Between a pulse-jet engine's hot steel intake flange and its aluminium carburettor, something must stop the heat that would boil the petrol. Both faces are 46 mm across with an 18 mm intake bore on the common axis, and two M4 screws on a 38 mm circle, opposite each other, pull the carburettor toward the engine through whatever lies between. The carburettor's face carries an O-ring of 22 × 2 mm that needs a flat surface to seal on; the joint sees pulsing pressure up to about 0.4 bar, petrol vapour and vibration, and 50 robots a year need one each.

Heat has to cross this joint through about 1,400 mm² of face, so the material matters more than the shape. Phenolic laminate conducts about 0.25 W/m K. At 5 mm thick it passes 0.25 × 0.0014 × 100 / 0.005 = 7 W for each 100 K across it. An aluminium spacer of the same size would pass several hundred times as much. Phenolic also stays stiff under the screws and stands petrol, where a soft gasket would creep.

The shape is a plain disc that continues the flanges: 46 mm outside, with an 18 mm bore so that the intake has no step. Two 4.5 mm holes let the screws through. Its flat face spans the O-ring on both sides. That seals the carburettor's side only: if the other face lay dry on the engine's flange, the pulses could blow petrol vapour out beside hot steel. So a graphite gasket 0.5 mm thick, with the disc's outline, bore and screw holes, goes between the two. It is a piece of its own, cut from sheet and asked of the engine's designer, and the engine must not run without it. It sets the carburettor back by 0.5 mm, which leaves the M4 × 70 screws 9.5 mm of thread in the flange instead of 10, still more than twice their diameter. The program below builds the disc alone. The disc is turned from laminated rod and drilled, which needs no tool of its own.

The part in CadQuery (millimetres):

```python
"""Insulator."""

import cadquery as cq

CLEAR = {3: 3.4, 4: 4.5, 5: 5.5, 6: 6.6, 8: 9, 10: 11}  # ISO 273 clearance holes

NECK_D = 46
INTAKE_D = 18
INSULATOR_T = 5  # thickness, between the graphite gasket on the engine's flange and the carburettor
CARB_PCD = 38

result = (
    cq.Workplane("XY")
    .circle(NECK_D / 2)
    .circle(INTAKE_D / 2)
    .extrude(INSULATOR_T)
    .faces(">Z")
    .workplane(origin=(0, 0, INSULATOR_T))
    .polarArray(CARB_PCD / 2, 45, 360, 2)
    .hole(CLEAR[4])
)
```
